A tablet lies in a hard plastic tray and must not rattle. Four identical cushions behind it press it forward against a front frame.

Measure from the centre of the tablet's back. The cushions are centred at (±53, ±35), on seats 1.0 mm behind the tablet. Towards the middle, each must stay outside a circular opening of 54 mm radius; towards the edge, inside a wall at x = ±60.3. The tray's floor around the seats is 0.4 mm from the tablet, so a hard push can close the gap over a seat to 0.6 mm. They must stay put when the tablet is taken out. Indoor use. 120,000 a year.

The cushion has to stay squeezed over a 1 mm gap, so it is foam, 1.5 mm thick in stock sheet: the tablet presses it by a third. Foam of 1 mm would only just touch, and any tolerance would let the tablet rattle.

A self-adhesive back keeps it on its seat when the tablet is out. It is die-cut on its liner, ready to peel and place.

At 10 x 16 mm it uses the narrow strip beside the opening. Its nearest corner, at (48, 27), would be 55 mm from the centre even if square, so it clears the 54 mm radius. Its outer edge, at x = 58, stays 2.3 mm from the wall. The corners are rounded to 2 mm.

CAD program (FreeCAD, mm):

```python
"""Pad: one cushion, centred on its own origin with a face on z = 0, not at its place behind the tablet."""

import FreeCAD as App
import Part
from FreeCAD import Vector

PAD_W = 10
PAD_H = 16
PAD_R = 2
PAD_T = 1.5

pad = Part.makeBox(PAD_W, PAD_H, PAD_T, Vector(-PAD_W / 2, -PAD_H / 2, 0))
upright = [e for e in pad.Edges if abs(e.tangentAt(e.FirstParameter).z) > 0.99]
result = pad.makeFillet(PAD_R, upright)

Part.show(result)
```
